Behind this control panel lies a vacuum pump's drive, at mains voltage. Sizes in mm from the middle of the window's lower edge: x right, y up, z out from the panel's face.

- Housing: window 150 × 47; behind its sides, grooves 3.5 wide, 157 from floor to floor.
- Tray at y 0, with M3 threads at x −61, z −15 and x −23, z −16, screwed from above.
- C14 inlet snaps into 20 × 27.5 at (−60, 29.5); its claws catch at z −2.5.
- USB body 12 × 11 at (12.5, 12.5). D-sub shell 25.4 × 8 at (49, 13.3), jack screws M3, 33.3 apart.
- Keys 11.6 across at (−24.5, 12.5) and, at y 34.5, x −24.5, −9.5, 5.5, 20.5. Their collars fill 4.5 between panel and keypad board.
- Eight 3 mm lamps, y 24, x −39.5 to 65.5.
- Keypad board screws, 2.2: (−39, 37), (−2, 24), (36, 37), (65, 37), (−12, 11).
- 4,000 a year.

Mains wiring sits right behind this face, so I choose PC-ABS of flame class V0, injection-moulded. The inlet's claws set the wall at 2.5 mm.

The plate is 156 mm wide in a 150 mm window. Each end therefore stands 3 mm behind the housing, which holds the panel when a plug is pulled, and two screws at the foot are enough.

Those screws point downward, across the mould's pull. A round hole for them would need a slide. Each foot is a fork instead, with a 3.2 mm slot open to the rear, so it leaves the mould with everything else.

Five posts, 4.5 mm high, hold the keypad board at the height of the key collars. Their pilot holes stop 1.4 mm below the face, so no screw shows. Key holes are 12 mm, which leaves 0.2 mm round each key, and lamp holes are 3.3 mm.

CAD program (CadQuery, mm):

```python
"""Panel. z = 0 is its face."""

from math import radians, tan
import cadquery as cq

FORGE_DRAFT = 3
WINDOW_X = -122
WINDOW_W = 150
TRAY_Z = 17
PANEL_Y = -106
PANEL_T = 2.5
PANEL_H = 46.5
KEYPAD_GAP = 4.5
PANEL_W = WINDOW_W + 6
LAMPS = [(-161.5 + 15 * i, 41) for i in range(8)]
BUTTONS = [(LAMPS[1][0], 29.5)] + [(x, 51.5) for x, _ in LAMPS[1:5]]
MAINS = (-182, 46.5)
USB = (-109.5, 29.5)
DSUB = (-73, 30.3)
JACK_PITCH = 33.3
JACKS = [(DSUB[0] + side * JACK_PITCH / 2, DSUB[1]) for side in (-1, 1)]
OPENINGS, JACK_D = [(MAINS, 20, 27.5), (USB, 12.6, 11.6), (DSUB, 26.5, 10)], 3.2
PANEL_AT = (WINDOW_X, TRAY_Z, 0)
KEYPAD_SCREWS = [(-161, 54), (-124, 41), (-86, 54), (-57, 54), (-134, 28)]
TAB_SCREWS = [(-183, -91), (-145, -90)]


def post(d, z0, z1, at=(0, 0), draft=FORGE_DRAFT):
    """A drafted round, d across at its free end z1."""
    h = abs(z1 - z0)
    return cq.Solid.makeCone(
        d / 2 + h * tan(radians(draft)), d / 2, h, cq.Vector(*at, z0), cq.Vector(0, 0, z1 - z0)
    )


def own(part, place):
    """A piece that was laid out among its neighbours, about its own origin."""
    return part.translate(tuple(-c for c in place))


def rounded_plate(at, width, height, radius):
    return (
        cq.Workplane("XY", origin=(*at, -PANEL_T))
        .rect(width, height)
        .extrude(PANEL_T)
        .edges("|Z")
        .fillet(radius)
    )


p = rounded_plate((WINDOW_X, TRAY_Z + PANEL_H / 2), PANEL_W, PANEL_H, 1)
for at, w, h in OPENINGS:
    p = p.cut(rounded_plate(at, w, h, 0.5))
for places, d in ((JACKS, JACK_D), (BUTTONS, 12), (LAMPS, 3.3)):
    p = p.cut(cq.Workplane("XY").pushPoints(places).circle(d / 2).extrude(-PANEL_T))

for at in KEYPAD_SCREWS:
    p = p.union(cq.Workplane(obj=post(5, -PANEL_T, -PANEL_T - KEYPAD_GAP, at, 1)))
    p = p.cut(cq.Workplane(obj=post(1.7, -9, -1.4, at, 0.6)))

for x, y in TAB_SCREWS:  # forked feet
    p = p.union(
        cq.Workplane(cq.Plane((x, TRAY_Z + 1.5, -PANEL_T), (1, 0, 0), (0, 0, -1)))
        .rarray(10.2, 1, 2, 1)
        .rect(7, 3)
        .extrude(y - PANEL_Y + 2, taper=0.6)
    )

result = own(p, PANEL_AT)
```
